Loaded pallets are pushed through a lifting station on two parallel rests. This is one rest. Lengths are from its middle.

- Pallet: 1,200 square, on three cross bars 40 wide and 580 apart. It puts up to 4.9 kN on each rest, and slides along it.
- The top is 360 above the floor. Hoses cross the floor below, up to 52 high.
- The conveyors before and behind end at ±1,175. A gap must stay narrower than a bar. Each end gets a 4 mm cover.
- Support: 8 mm upright plates at ±726, against the outer side. Their height follows the rest's.
- A photocell, 50 square, sits on the inner side at +560, centred 40 below the top. Two M4 screws hold it, on a diagonal 36 apart each way.
- Dusty indoor plant. 120 a year.

A tube 90 × 180 with a 2.5 wall spans the 1,452 between supports. The ends stand out 423 beyond them, which is the worst place: with all 4.9 kN on one end, the bending is 4.9 × 0.423 = 2.07 kN m. On a modulus of about 64 cm³ that is 32 MPa.

The depth also serves the supports. They hold the rest from one side only, 45 from its middle, and a tall side gives them a long upright weld against that tipping. The underside is still 180 above the floor, well over the hoses.

At 2,290 plus two covers, 26 stays open at each conveyor, less than the 40 bar.

The wall is too thin for an M4 thread. Two 6 mm holes, lightly countersunk, take blind rivet nuts after painting. S235 tube is sawn and jig-drilled.

The model, in OpenSCAD:

```openscad
// Pallet rest.
//
// Its length runs along z from one end, so its middle is at z = 1145. y points up from mid-height, and +x is the inner side.

$fn = 96;
eps = 0.01;

RIVET_NUT_HOLE = 6;  // M4, small countersunk head
RIVET_NUT_SINK = RIVET_NUT_HOLE + 1;

REST_W = 90;
REST_H = 180;
REST_WALL = 2.5;
REST_L = 2290;
REST_Z = 360;
PHOTOCELL_Y = 560;
PHOTOCELL_Z = 320;
PHOTOCELL_SCREWS = [[-18, -18], [18, 18]];

module rounded_rectangle(width, height, r) {
    offset(r = r)
        square([width - 2 * r, height - 2 * r], center = true);
}

// Runs up from z = 0, with its countersink at the bottom.
module rivet_nut_hole(d, sink, depth) {
    translate([0, 0, -eps])
        cylinder(d = d, h = depth + 2 * eps);
    translate([0, 0, -eps])
        cylinder(r1 = sink / 2 + eps, r2 = d / 2, h = (sink - d) / 2 + eps);
}

difference() {
    linear_extrude(REST_L)
        difference() {
            rounded_rectangle(REST_W, REST_H, 2 * REST_WALL);
            rounded_rectangle(REST_W - 2 * REST_WALL, REST_H - 2 * REST_WALL, REST_WALL);
        }
    for (p = PHOTOCELL_SCREWS)
        translate([REST_W / 2, PHOTOCELL_Z - REST_Z + REST_H / 2 + p[1], REST_L / 2 + PHOTOCELL_Y - p[0]])
            rotate([0, -90, 0])
                rivet_nut_hole(RIVET_NUT_HOLE, RIVET_NUT_SINK, REST_WALL);
}
```
